- Finger guard under the right end of a laser cutter's gantry, which runs at 1 m/s. Hands can come up from outside, between side panel and gantry hood.
- Datum: the drive pinion's axis at the saddle's underside. x points outward, y to the rear, z up.
- Saddle: steel, 22 thick, from y = -362 to 252. Its outer edge is at x = 80 as far as y = 100, then at x = 9. Steel end plates close both ends out to x = 9.
- Pinion: tip radius 32, z = -22 to -44, set up to 2 mm either way along x.
- Felt oiling wheel: axis at x = -14, y = 107; tip radius 18, z = -19 to -39.
- Fixed side panel: its folded-in flange has its inner edge at x = 38 and its top at z = -30. Pass 8 mm above it.
- At the rear of the travel the panel rises beside the saddle's narrow end. Leave 29 mm there for a finger.
- Iron dust, two shifts; 200 a year.

As little as 4 mm separates the pinion's tips from the panel's flange, too little for a moving sheet. So the guard can't hang beside the pinion. It hangs above the flange instead: 22 mm high, it leaves the 8 mm running gap, which stops a finger but not a fingertip. That fingertip reaches the teeth: behind a slot of 8 mm ISO 13857 asks for 20 mm, and from the guard's outer face to the pinion's tips there are as little as 6.5 mm.

Along the pinion its outer face is at x = 40.5, so it overlaps the flange's edge by 2.5 mm and leaves no way straight up between them. In plan its inner face stays at least 3.5 mm outside the pinion's tips.

At the rear the same line would stick out past the narrow saddle and close the 29 mm finger gap. Two bends therefore bring the strip in by 31.5 mm between y = 37 and 77, behind the pinion and before the saddle's step. From there it is flush with the saddle at x = 9 and clears the felt wheel by 2 mm.

But behind the bends the strip no longer overlaps the flange. The way between them opens to 29 mm, and a whole finger gets in, with the teeth 45 mm ahead. So the strip doesn't guard the pinion by itself, and the gantry may run only inside a closed fence. The fence's designer is asked for one 2 m high that keeps hands an arm's reach from the strip, at least 850 mm, with a two-channel switch on its door. The switch plugs into the guard socket in the machine's end panel, and the safety relay cuts the drives when the door opens. With nothing plugged in, they don't start.

It is 3 mm S235, laser-cut, bent and welded to the steel saddle, then painted with it. Screws would need a flange on so low a strip.

CAD program (build123d, mm):

```python
"""Saddle skirt right. The origin lies at x = 39, y = -362, z = 0 from the brief's datum; the axes point the same way."""

import math
from collections import namedtuple
from build123d import *

SHEET = 2  # panels and covers
RIGHT = 1040
SILL_FLANGE, FINGER_GAP = 10, 29  # the flange ends short of the right pinion; the saddle's end passes it and the rear ear's at this gap
CHANNEL_T = 3
Guide = namedtuple("Guide", "w h waist pitch hole head sink top gap block_w block_l steel_l holes thread deep")
GUIDE_30 = Guide(28, 26, 20.5, 80, 9, 14, 12, 45, 6, 60, 97.4, 70, 40, 8, 10)
MODULE = 2
PINION_TEETH = 30
PINION_R = MODULE * PINION_TEETH / 2
PAD_Z = 625
Y_DRIVE_Y = 870
SADDLE_Y = (508, 970, 1122)
SADDLE_Z = PAD_Z + GUIDE_30.top
SKIRT_X = 1031
Y_BELLOWS_X = (848, RIGHT - SILL_FLANGE - FINGER_GAP)
HOOD_HEM_Z = 648
UP = (0, 0, 1)
TO_RIGHT = (1, 0, 0)
BACK = (0, 1, 0)


def outline(points):
    """A flat face through corners (u, v) or (u, v, radius)."""
    spots, bends = [Vector(*p[:2]) for p in points], []
    for k, p in enumerate(points):
        at, radius = spots[k], p[2] if len(p) > 2 else 0
        before, after = (spots[k - 1] - at).normalized(), (spots[(k + 1) % len(spots)] - at).normalized()
        half = math.radians(before.get_angle(after)) / 2
        reach = radius / math.tan(half)
        crown = at + (before + after).normalized() * (radius / math.sin(half) - radius) if radius else None
        bends.append((at + before * reach, crown, at + after * reach))
    edges = []
    for (start, crown, end), following in zip(bends, bends[1:] + bends[:1]):
        if crown is not None:
            edges.append(Edge.make_three_point_arc(start, crown, end))
        if (following[0] - end).length > 0.001:
            edges.append(Edge.make_line(end, following[0]))
    return Face(Wire(edges))


def prism(axis, start, end, points, mode=Mode.ADD):
    """Extrudes an outline along X (points y, z), Y (x, z) or Z (x, y)."""
    plane, way = {"X": (Plane.YZ.offset(start), TO_RIGHT), "Y": (Plane.XZ.offset(-start), BACK), "Z": (Plane.XY.offset(start), UP)}[axis]
    extrude(plane * outline(points), amount=end - start, dir=way, mode=mode)


def folded(line, t=SHEET):
    """The section of bent sheet that lies to the left of this line. A third number is a bend's inside radius, else one thickness."""
    spots = [Vector(*p[:2]) for p in line]
    ways = [(b - a).normalized() for a, b in zip(spots, spots[1:])]
    near, far = [], []
    for p, at, before, after in zip(line, spots, ways[:1] + ways, ways + ways[-1:]):
        turn, inside = before.cross(after).Z, p[2] if len(p) > 2 else t
        across = at + Vector(UP).cross(before + after) * (t / (1 + before.dot(after)))
        radii = (0, 0) if abs(turn) < 0.001 else (inside + t, inside) if turn > 0 else (inside, inside + t)
        near.append((at.X, at.Y, radii[0]))
        far.append((across.X, across.Y, radii[1]))
    return near + far[::-1]


PINION_WAY = 2 * (PINION_R + MODULE) + 10


def saddle_skirt(hem, *jog):
    line = [(CHANNEL_T / 2, 0), *jog]
    with BuildPart() as part:
        prism("Z", hem - SADDLE_Z, 0, folded([*line, (line[-1][0], SADDLE_Y[2] - SADDLE_Y[0])], CHANNEL_T))
    return part.part


behind = Y_DRIVE_Y + PINION_WAY / 2 - SADDLE_Y[0]

result = saddle_skirt(HOOD_HEM_Z, (CHANNEL_T / 2, behind), (Y_BELLOWS_X[1] - SKIRT_X, behind + 40))
```
